On a toy first-aid case, the handle's outer edge is bare 0.2 mm board on both faces, sharp to the hand and easily frayed; this part binds one face. From the case's floor and middle, the edge runs on each side through (103, 163.1), (103, 176) rounded by 14 mm, (78, 197) hollowed by 40 mm, and (59, 233.8) rounded by 30 mm, and is level across the top. Below 163.1 mm the board curves outward into the lid. An aircraft's skids are held right above the top edge, so nothing may stand over it. It must be as light as possible. 200,000 a year.

A flat band of self-adhesive foam, die-cut to the handle's own outline, softens the edge without a fold or a second operation.

It is 1 mm thick and 3.5 mm wide all the way. To keep that width, the inner edge has its own radii: 10.5 and 26.5 mm inside the outer corners, and 43.5 mm at the hollow.

The outer edge is flush with the board, so nothing stands above the handle under the skids. The band ends at 163.1 mm, where the board starts to curve; flat foam would tend to lift off there. It is one open strip from side to side, and since it is symmetrical, the same piece fits the front and the back.

The part in build123d (millimetres):

```python
"""Handle rim."""

import math
from build123d import *

SEAM = 320  # the seam between the aircraft's shells, above the case's floor; SKID_Z is measured from it
SKID_Z = -84.4
RAIL_D = 3.6
CASE_W = 208
CASE_H = 150
CARD, RIM_T, RIM_W = 0.2, 1, 3.5  # coated board, light enough to be flown, with bindings of foam
HANDLE_X, HANDLE_TOP, FLAP_BEND = CASE_W / 2 - RIM_T, SEAM + SKID_Z - RAIL_D / 2, 12
HANDLE = [(HANDLE_X, 176, 14), (78, 197, 40), (59, HANDLE_TOP, 30)]
SOLE_T = 0.9


def rounded(corners):
    """A closed outline through corners (x, y, radius)."""
    with BuildSketch() as sketch:
        with BuildLine():
            Polyline(*(c[:2] for c in corners), close=True)
        make_face()
        for x, y, r in corners:
            if r:
                fillet(sketch.vertices().sort_by_distance((x, y, 0))[0], r)
    return sketch.sketch


def both_sides(half):
    return [*half, *((-x, *rest) for x, *rest in reversed(half))]


LID_Z = CASE_H + SOLE_T
HANDLE_LOW = LID_Z + CARD + FLAP_BEND


def handle_rim_outline():
    """The binding's corners, along the handle's edge and back RIM_W inside it."""
    outer = both_sides([(HANDLE_X, HANDLE_LOW, 0), *HANDLE])
    inner = []
    for k, (x, z, r) in enumerate(outer):
        ways = [(Vector(b[:2]) - Vector(a[:2])).normalized() for a, b in zip(outer[max(k - 1, 0) : k + 1], outer[max(k - 1, 0) + 1 : k + 2])]
        a, b = ways[0], ways[-1]
        step = Vector(-a.Y - b.Y, a.X + b.X) * RIM_W / (1 + a.dot(b))
        inner.append((x + step.X, z + step.Y, r and r - math.copysign(RIM_W, a.cross(b).Z)))
    return outer + inner[::-1]


with BuildPart() as rim:
    extrude(rounded(handle_rim_outline()), RIM_T)

result = rim.part
```
